A fail-safe brake on a vertical axis has a caliper, 96 mm long, whose open side is screwed against the carriage. This part closes that side and steadies the near end of the shoe's 10 mm pivot pin, which stands 3.5 mm proud of the caliper, 1 mm of it chamfered. Up to 2,400 N acts on the pin 13 mm inside the caliper; the caliper holds its far end about 27 mm inside. From the pin's centre, along the track and away from it, two M5 screws pass at ±40, 32 mm, two 5 mm dowels at ±31, 30.5 mm, and two M4 screws hold the part itself at ±38, -1 mm. The caliper ends 38 mm from the pin on the outer side. On the track side, a fixed edge slides past 5.5 mm from the caliper's face, starting 11 mm from the pin. Ten a year.

The pin's near end takes about (27 - 13) / (27 + 1) of the load, or 1,200 N. On the 2.5 mm of the 10 mm pin below its chamfer that is 48 MPa of bearing pressure, which 304 stainless steel carries without a bush.

The plate is 4 mm thick, so it holds all of the proud pin and passes the fixed edge with 1.5 mm to spare. It measures 96 x 53 mm and ends 15 mm from the pin's centre on the track side, one and a half pin diameters.

It is laser cut. Only the pivot's hole is reamed, to 10.02 mm, since it alone locates something. Dowels and screws pass through clearance holes, because the dowels align caliper and carriage directly and a second tight fit would fight them.

CAD program (CadQuery, mm):

```python
"""Brake cover. The pin's centre is at x = 0, y = 11. x runs along the track, y away from it, and z = 0 lies on the caliper."""

import cadquery as cq


def pair(apart):
    return [-apart / 2, apart / 2]


def grid(firsts, seconds):
    return [(a, b) for b in seconds for a in firsts]


CLEARANCE = {3: 3.4, 4: 4.5, 5: 5.5, 6: 6.6, 8: 9}
SLIP = 0.02
Z_BED_T = 15
BRAKE_COVER_T = 4
BRAKE_L = 96
BRAKE_R = 3
BRAKE_HIGH = 49
BRAKE_SCREWS, BRAKE_PINS, BRAKE_COVER_HOLES = grid(pair(80), [43]), grid(pair(62), [41.5]), grid(pair(76), [10])
BRAKE_PIN_D = 5
SHOE_R = 26
PIVOT = (0, SHOE_R - Z_BED_T)
PIVOT_D = 10
BRAKE_COVER_LOW = PIVOT[1] - 1.5 * PIVOT_D


lid = (
    cq.Workplane("XY")
    .center(0, (BRAKE_COVER_LOW + BRAKE_HIGH) / 2)
    .rect(BRAKE_L, BRAKE_HIGH - BRAKE_COVER_LOW)
    .extrude(BRAKE_COVER_T)
    .edges("|Z")
    .fillet(BRAKE_R)
    .faces(">Z")
    .workplane(origin=(0, 0, BRAKE_COVER_T))
    .pushPoints(BRAKE_COVER_HOLES)
    .hole(CLEARANCE[4])
    .pushPoints(BRAKE_SCREWS)
    .hole(CLEARANCE[5])
    .pushPoints(BRAKE_PINS)
    .hole(CLEARANCE[BRAKE_PIN_D])
    .pushPoints([PIVOT])
    .hole(PIVOT_D + SLIP)
)

result = lid
```
